On a welding robot, the motor for the forearm's roll drives a 30-tooth HTD 5M pulley through a belt 9 mm wide and 340 long, at 107.2 mm centres. We need the motor's pulley, 400 a year. The shaft is 14 mm in diameter with a 5 mm key. Two sleeves of 17 mm outside diameter hold the pulley endwise, from 10 to 21 mm off the motor's face. The driven pulley has one flange, on the side away from the motor. Peak torque is 1.9 Nm at up to about 4,100 rpm, inside a closed case 66 mm high.

A 340 mm belt at these centres leaves 20 teeth for this pulley, which gives a reduction of 1.5. The belt pulls with 1.9 / 0.0159 = 120 N at the peak, a light load, so 6061-T6 bar is strong enough and keeps the inertia on the motor low. The blank is turned, then the tooth gaps and keyway are cut.

The toothed part is 10 mm wide for the 9 mm belt. One flange, 1 mm thick and 2.2 mm high, stands on the motor's side; the driven pulley's flange guards the other side. That makes up the 11 mm between the sleeves and lets the belt slip on from the open end. The flange's diameter is 35 mm, well inside the case.

The keyway reaches 9.3 mm from the axis and the tooth gaps go down to 13.15, so about 3.5 mm of metal is left between the keyway's corners and the nearest gaps. The bore is chamfered 0.5 mm at both ends.

Where the tooth gaps meet the pulley's outside, sharp edges would cut into the roots of the belt's teeth. These edges are therefore rounded to 0.4 mm along the whole tooth, much as the HTD 5M profile has them. About 0.8 mm of the outside is left between the rounds of each tooth.

The part in CadQuery (millimetres):

```python
"""Drive pulley."""

import math
import cadquery as cq

LEAD_IN = 0.5
BELT_PITCH = 5
PITCH_LINE = 0.57
PULLEY_WIDTH, PULLEY_RIM, PULLEY_FLANGE = 10, 1, 2.2
TOOTH_GAP, TOOTH_DEPTH, TOOTH_ROUND = 3.1, 2.2, 0.4

# A parallel key DIN 6885 A, on +x of its shaft
KEY_WIDTH, KEY_IN_HUB = 5, 2.3

# z = 0 is the inside of its one flange
teeth = 20
bore = 14
r = round(teeth * BELT_PITCH / math.pi / 2 - PITCH_LINE, 2)
b, rim = bore / 2, r + PULLEY_FLANGE
blank = [
    (b, LEAD_IN - PULLEY_RIM),
    (b + LEAD_IN, -PULLEY_RIM),
    (rim, -PULLEY_RIM),
    (rim, 0),
    (r, 0),
    (r, PULLEY_WIDTH),
    (b + LEAD_IN, PULLEY_WIDTH),
    (b, PULLEY_WIDTH - LEAD_IN),
]

wheel = cq.Workplane("XZ").polyline(blank).close().revolve(360, (0, 0, 0), (0, 1, 0))

gaps = (
    cq.Workplane("XY")
    .polarArray(r - TOOTH_DEPTH + 4, 0, 360, teeth)
    .slot2D(8, TOOTH_GAP)
    .extrude(PULLEY_WIDTH)
)
wheel = wheel.cut(gaps)

# the edges where the gaps meet the outside, so that they don't cut the belt
wheel = (
    wheel.edges("|Z")
    .filter(lambda e: abs(math.hypot(e.Center().x, e.Center().y) - r) < 0.01)
    .fillet(TOOTH_ROUND)
)

keyway = (
    cq.Workplane("XY", origin=(0, 0, -PULLEY_RIM))
    .box(b + KEY_IN_HUB, KEY_WIDTH, PULLEY_RIM + PULLEY_WIDTH, centered=(False, True, False))
)

result = wheel.cut(keyway)
```
